A small motor turns a hollow display sphere through a pinion beside the sphere's axis. The hub takes that motion into the sphere's shell and is its bearing at this pole.

Datum: the face of the fixed motor plate, measured into the sphere along the axis.

- Fixed axle on the sphere's axis, 4.2 mm across, ending at 14 mm, where a 5.6 mm screw head closes it.
- Pinion: 16 teeth, module 0.5, 20 degrees, 9 mm over the tips, axis 8 mm from the sphere's, from 2 to 10 mm. It is loose on its shaft and needs keeping on. The sphere must turn at the pinion's speed.
- Shell seat: 30 mm bore from 2 to 7 mm with a shoulder at 2 mm, and a keyway 3.3 mm wide and 1.8 mm deep that begins at 3.4 mm. The shell's mouth is 27 mm. The hub is glued in from inside the shell.
- Torque: 15 mN·m in use, 120 when a hand turns the sphere.
- Gear centres may be 0.1 mm too close.
- Five per year.

Equal speed at 8 mm between centres means a second gear of 16 teeth, module 0.5. The pinion runs beside it, inside the shell's seat, so the hub becomes a cup round both gears. Such a shape is hard to cut but simple to print, and tough resin gives clean teeth.

The cup is 29.7 mm outside and 27 mm inside, which clears the pinion's tips by 1 mm. A 3 mm web closes it at 10.8 mm, just beyond the pinion, and keeps the pinion on its shaft. The gear stands on the web and is 9.6 mm long, so it covers the pinion's full width.

The bore is 4.4 mm and runs 13.6 mm along the axle, which holds the sphere straight. A small nose faces the plate. End play is 0.4 mm.

At 120 mN·m the teeth carry 120 / 4 = 30 N. Their roots are rounded to 0.3 mm, and thinned flanks leave backlash for close centres. A key, 3 mm wide and 1.2 mm high, backs up the glue against the torque.

The model, in CadQuery:

```python
"""Drive hub. A cup round the pinion, with the second gear on its web; it turns on the stub axle. z = 0 seats in the shell."""

import math
import cadquery as cq

PRINT_PLAY = 0.3
MOUTH_D = 27
HUB_SEAT_D = 30
KEY_W, KEY_H, KEY_SETBACK = 3, 1.2, 1.7
LEAD_IN = 0.4
SHAFT_OFFSET = 8
SHAFT_L = 10
FLATS_L = 6
PRESSURE_ANGLE = 20
TRANSFER_TEETH = 16
TRANSFER_MODULE = SHAFT_OFFSET / TRANSFER_TEETH
TRANSFER_BACKLASH = 0.2
TOOTH_ROOT_R = 0.3  # round roots let the teeth drive the gearbox back when a hand turns the sphere
TRANSFER_Z = SHAFT_L - FLATS_L
HUB_WEB_T, HUB_NOSE_D, HUB_NOSE_L, HUB_PLAY = 3, 6.4, 1, 0.2
MOTOR_PLATE_T = 2
AXLE_D = 4.2
AXLE_L = 16
EDGE_BREAK = 0.3


def polar(length, degrees):
    return length * math.cos(math.radians(degrees)), length * math.sin(math.radians(degrees))


def gear_outline(module, teeth, backlash, fillet_r):
    """Involute spur teeth on radial feet with round roots; the first points along x."""
    pitch_r, alpha = module * teeth / 2, math.radians(PRESSURE_ANGLE)
    base_r, root_r, tip_r = pitch_r * math.cos(alpha), pitch_r - 1.25 * module, pitch_r + module
    mid_r, step = (base_r + tip_r) / 2, 360 / teeth

    def flank(r, side, middle):
        roll = math.acos(min(base_r / r, 1))
        half = (math.pi * module - backlash) / (4 * pitch_r) + math.tan(alpha) - alpha - math.tan(roll) + roll
        return polar(r, middle + side * math.degrees(half))

    # where a root fillet meets the radial foot, and how far round it meets the root circle
    fillet_top_r = math.sqrt((root_r + fillet_r) ** 2 - fillet_r**2)
    fillet_turn = math.degrees(math.asin(fillet_r / (root_r + fillet_r)))
    foot_half = math.degrees((math.pi * module - backlash) / (4 * pitch_r) + math.tan(alpha) - alpha)
    root_half = foot_half + fillet_turn

    outline = cq.Workplane("XY").moveTo(*flank(fillet_top_r, -1, 0))
    for k in range(teeth):
        middle = step * k
        outline = (
            outline.lineTo(*flank(base_r, -1, middle))
            .threePointArc(flank(mid_r, -1, middle), flank(tip_r, -1, middle))
            .threePointArc(polar(tip_r, middle), flank(tip_r, 1, middle))
            .threePointArc(flank(mid_r, 1, middle), flank(base_r, 1, middle))
            .lineTo(*flank(fillet_top_r, 1, middle))
            .tangentArcPoint(polar(root_r, middle + root_half), relative=False)
            .threePointArc(polar(root_r, middle + step / 2), polar(root_r, middle + step - root_half))
            .tangentArcPoint(flank(fillet_top_r, -1, middle + step), relative=False)
        )
    return outline.close()


def transfer_gear(width):
    """The teeth are chamfered at z = width, the end that slides into mesh."""
    tip_r = TRANSFER_MODULE * (TRANSFER_TEETH + 2) / 2
    teeth = gear_outline(TRANSFER_MODULE, TRANSFER_TEETH, TRANSFER_BACKLASH, TOOTH_ROOT_R).extrude(width)
    blank = cq.Workplane("XY").circle(tip_r + LEAD_IN).extrude(width).faces(">Z").edges().chamfer(2 * LEAD_IN)
    return blank.intersect(teeth)


outer_r, bore_r = (HUB_SEAT_D - PRINT_PLAY) / 2, (AXLE_D + HUB_PLAY) / 2
nose_z, length = MOTOR_PLATE_T + HUB_PLAY - TRANSFER_Z, AXLE_L - HUB_PLAY - TRANSFER_Z
web_z = length - HUB_WEB_T

key = cq.Workplane("XY", origin=(-outer_r, 0, KEY_SETBACK)).box(
    2 * KEY_H, KEY_W, length - KEY_SETBACK, centered=(True, True, False)
)
gear = transfer_gear(web_z - nose_z - HUB_NOSE_L).rotate((0, 0, 0), (1, 0, 0), 180).translate((0, 0, web_z))
nose = cq.Workplane("XY", origin=(0, 0, nose_z)).circle(HUB_NOSE_D / 2).extrude(HUB_NOSE_L)
bore = cq.Workplane("XY", origin=(0, 0, nose_z - 1)).circle(bore_r).extrude(length - nose_z + 2)

hub = (
    cq.Workplane("XY")
    .circle(outer_r)
    .extrude(length)
    .faces("<Z")
    .edges()
    .chamfer(LEAD_IN)
    .cut(cq.Workplane("XY").circle(MOUTH_D / 2).extrude(web_z))
    .union(key)
    .union(gear)
    .union(nose)
    .cut(bore)
)
hub = hub.faces("<Z").edges(cq.selectors.RadiusNthSelector(0)).chamfer(EDGE_BREAK)

result = hub
```
